A small robot's free wheel turns at up to about 90 rpm on a fixed M3 bolt between two rails, and this part must give it a bearing surface and stay still when the bolt is tightened to 1,000 N. The rails' inner faces are 20 mm apart, with 3.4 mm bolt holes; the wheel's nylon hub is 13 mm wide with a reamed 5 mm bore, and a loose spacer, 3.25 mm long with a 5 mm bore, sits on each side of it. The wheel carries about 4 N in a dusty room, without regular oiling, and five robots are built a year.

If the bolt clamped the hub itself, the wheel would bind. A sleeve 20 mm long takes the clamp from rail to rail, and the hub and spacers lie loose on it.

I turn it from brass, which runs well dry against nylon and cuts cleanly on a small lathe. The outside is 4.94 mm, which leaves 0.06 mm in the hub's bore. That is free without a visible wobble. The load is light: 4 N over 13 × 4.94 mm is 0.06 MPa.

The bore is 3.2 mm, to clear the bolt. The outer edges have a 0.2 mm chamfer so that hub and spacers slide on. Between that chamfer and the rail's 3.4 mm hole, 7.1 mm² of end face bears on the rail, and 1,000 N gives 141 MPa there.

The length matters most, since it must exceed the stack of hub and spacers. That is 13 + 2 × 3.25 = 19.5 mm, which leaves the wheel 0.5 mm of end play. The blank is therefore faced to length in a collet after parting off.

The model, in FreeCAD:

```python
"""Axle sleeve. The bolt clamps it between the rails, so the wheel stays free."""

import FreeCAD as App
import Part
from FreeCAD import Vector

TUBE = 12
PACKER_T = 4
RAIL_Y = TUBE + PACKER_T
RAIL_IN = RAIL_Y - TUBE / 2
SLEEVE_D = 4.94


def ring(bore, outside, height):
    part = Part.makeCylinder(outside / 2, height)
    return part.cut(Part.makeCylinder(bore / 2, height))


sleeve = ring(3.2, SLEEVE_D, 2 * RAIL_IN)
rims = [
    e for e in sleeve.Edges
    if isinstance(e.Curve, Part.Circle) and abs(e.Curve.Radius - SLEEVE_D / 2) < 1e-6
]
sleeve = sleeve.makeChamfer(0.2, rims)

result = sleeve
Part.show(result)
```
